Two coarse focus knobs, one on each side of a microscope's arm, must turn as one. Your shaft joins their zinc hubs.

All lengths are from the arm's middle. Each hub has an end wall from 38.8 to 41 mm, with a 7.05 mm hole that has two flats 5.55 mm apart. The hubs must come off for service, and the shaft sets the distance between them. A spring pushes the right hub outward with 40 N, and the shaft passes this pull to the left hub, which it draws onto its bearing.

Round the shaft, between the hubs, turns a steel pinion with an 8.2 mm bore. Through its centre runs the 3 mm fine focus shaft, which must not touch it. On the left, a gear sweeps across the shaft's end at 43.3 mm.

If a pupil forces the right knob against the stops, up to 1000 N mm passes through before friction parts slip. We build 20,000 microscopes a year.

The shaft is a tube with a shoulder and a keyed, threaded end on each side. Brass turns fast and runs well inside the steel pinion.

The middle is 8 mm across, free in the pinion's 8.2 mm bore. Its shoulders are 77.6 mm apart and set the hubs' distance. Each end is 7 mm with two flats 5.5 mm apart, so the hub turns with the shaft by its shape and the nut only clamps.

The ends carry an M7 x 0.75 thread for thin nuts. A 2 mm nut on the hub's wall ends at 43 mm and the shaft at 43.1 mm, just short of the gear at 43.3 mm. An ordinary nut would hit it.

The 4 mm bore leaves 0.5 mm round the fine shaft. The weakest section is at the flats. Taken as a tube of 5.5 and 4 mm, it has a polar moment of 65 mm⁴, and 1000 x 2.75/65 = 42 MPa in shear, which brass bears.

The model, in OpenSCAD:

```openscad
// Coarse shaft.

$fn = 96;

HUB_Y = 38.8;
HUB_END = 41;
HUB_THREAD = [7, 0.75];
HUB_FLATS = 5.5;

COARSE_END = HUB_END + 2.1;
COARSE_D = 8;
COARSE_BORE = 4;

eps = 0.01;

// The threaded ends' section, with a flat on either side.
module hub_section() {
    intersection() {
        circle(d = HUB_THREAD[0]);
        square([HUB_FLATS, 10], center = true);
    }
}

difference() {
    union() {
        cylinder(d = COARSE_D, h = 2 * HUB_Y, center = true);
        linear_extrude(height = 2 * COARSE_END, center = true)
            hub_section();
    }
    cylinder(d = COARSE_BORE, h = 2 * (COARSE_END + eps), center = true);
}
```
